An angle chip on a customer's board reads a small magnet at the end of a gimbal motor's hub. Design what holds that magnet in the hub.

Depths run from the hub's rear face inward. The hub is aluminium and has a 9.5 mm bore on the axis, with a step at 5.5 mm where the bore narrows to 8 mm. The magnet is a disc 6 mm across and 2.5 mm thick, magnetised across its diameter. The chip measures 8.1 mm across its corners, stands still, and reaches 0.2 mm into the bore. It reads the magnet from 0.5 to 2 mm away, and nothing may weaken or bend the field between them.

The hub turns at up to 534 rpm and gets as warm as 80 °C. The magnet must never slip round, because that would shift the angle reading. The magnet goes in last, from the rear. One per motor, 1,500 a year.

Ordinary steel round the magnet would short its field, so the holder is 303 stainless, which is practically non-magnetic and turns well. Press seat and pocket are turned in one chucking, so the magnet runs true to the axis.

The outside is 9.53 mm, a 0.03 mm press in the hub. Aluminium outgrows the stainless by less than 0.01 mm at 80 °C, so the grip stays. A 0.3 mm chamfer starts it in the bore.

Resting on the step, a length of 5 mm puts the rear face 0.5 mm inside the hub, which is 0.3 mm clear of the chip. The pocket is 3.3 mm deep, so the magnet lies another 0.8 mm down. It is then 1.1 mm from the chip, near the middle of the reading range.

The pocket is 6.1 mm across, which leaves 0.05 mm all round for glue, and a 1.7 mm floor closes it.

The model, in CadQuery:

```python
"""Magnet holder. Z runs inward from its own rear face, which lies 0.5 mm inside the hub's."""

import cadquery as cq

BREAK = 0.2  # broken edge
LEAD_IN = 0.3
HOLDER_D = 9.5
HOLDER_L = 5
HOLDER_PRESS = 0.03
HOLDER_OD = HOLDER_D + HOLDER_PRESS
ENCODER_T = 2.5
ENCODER_SEAT_D = 6.1
ENCODER_SUNK = 0.8  # in its holder, 1.1 from that chip: shallow enough to be read

holder = (
    cq.Workplane("XY")
    .circle(HOLDER_OD / 2)
    .extrude(HOLDER_L)
    .faces("<Z")
    .edges()
    .chamfer(BREAK)
    .faces(">Z")
    .edges()
    .chamfer(LEAD_IN)
)
seat = (
    cq.Workplane("XY")
    .circle(ENCODER_SEAT_D / 2)
    .extrude(ENCODER_SUNK + ENCODER_T)
)
holder = holder.cut(seat)
holder = holder.faces("<Z").edges(cq.selectors.RadiusNthSelector(0)).chamfer(LEAD_IN)

result = holder
```
